Inside a vacuum interrupter, the upper contact needs a conductor that also closes the vessel. Distances run from the terminal's face down into the vacuum.
- Current: 1,250 A continuous, 31.5 kA for 4 s.
- Top: butts on a silvered terminal and is pulled up by an M12 screw that enters 22 mm.
- A stainless end cap, 1.5 thick with a 28.06 hole, has its inner face at 8.5. The joint must be vacuum-tight and brazed.
- A getter ring with a 44 mm bore lies against the cap inside.
- A slotted contact cup, bore 20 and floor 5 thick there, is brazed on with its back at 61.
- The closed contacts press up with 3.3 kN.
- 4,500 a year.

Oxygen-free copper is chosen because ordinary copper gives off gas under vacuum. Everything is round about one axis, so the stem is turned from bar.

The shank is 28 across to fit the cap. Its weakest section is round the 12 mm threaded hole: 616 - 113 = 503 mm², or 2.5 A/mm². In a fault that is 63 A/mm² for 4 s, which heats the copper by roughly 90 K.

A flange of 37 × 4 starts at 8.5 and gives the cap a broad face to braze against. It stays inside the getter's bore. The contact force goes up through the stem's end into the terminal. Below the flange the stem is 30 across up to the cup, which sits on a 20 mm spigot, 4 long, that centres it for brazing. The thread's hole is 28 deep, leaving room beyond the screw's end, and stops in solid copper so that the vacuum stays closed. The terminal end is silvered.

The part in CadQuery (millimetres):

```python
"""Fixed stem, drawn upside down: the terminal's face lies on z = 0, and z runs down into the vacuum."""

import cadquery as cq

RUN = 0.06
LEAD_IN = 0.5
ARM_LOW, ARM_SPACING = 276, 275
ARM_HIGH = ARM_LOW + ARM_SPACING
TERMINAL_FLAT = 16
GAP = 10
BOTTLE_Z = 360
CERAMIC_L = 140
CAP_H = 14
CAP_T = 1.5
BOTTLE_TOP = BOTTLE_Z + CERAMIC_L + 2 * CAP_H
STEM_FLANGE = (37, 4)  # across, thick
STEM_D = 28
STEM_COLLAR = 30
STEM_SPIGOT = (20, 4)
STEM_TAP = 28
CONTACT_T = 4
CUP_H = 18
CONTACT_Z = 442

length = ARM_HIGH - TERMINAL_FLAT - (CONTACT_Z + GAP + CONTACT_T + CUP_H)
shoulder = ARM_HIGH - TERMINAL_FLAT - BOTTLE_TOP + CAP_T

r, collar, spigot, top = STEM_D / 2, STEM_COLLAR / 2, (STEM_SPIGOT[0] - RUN) / 2, length + STEM_SPIGOT[1]
rim, back = STEM_FLANGE[0] / 2, shoulder + STEM_FLANGE[1]

bar = (
    cq.Workplane("XZ")
    .moveTo(0, 0)
    .lineTo(r - LEAD_IN, 0)
    .lineTo(r, LEAD_IN)
    .lineTo(r, shoulder)
    .lineTo(rim, shoulder)
    .lineTo(rim, back - 2)
    .tangentArcPoint((-2, 2))
    .lineTo(collar + 1, back)
    .tangentArcPoint((-1, 1))
    .lineTo(collar, length)
    .lineTo(spigot, length)
    .lineTo(spigot, top - LEAD_IN)
    .lineTo(spigot - LEAD_IN, top)
    .lineTo(0, top)
    .close()
    .revolve(360, (0, 0, 0), (0, 1, 0))
)
bar = bar.cut(cq.Workplane("XY").circle(6).extrude(STEM_TAP))

result = bar
```
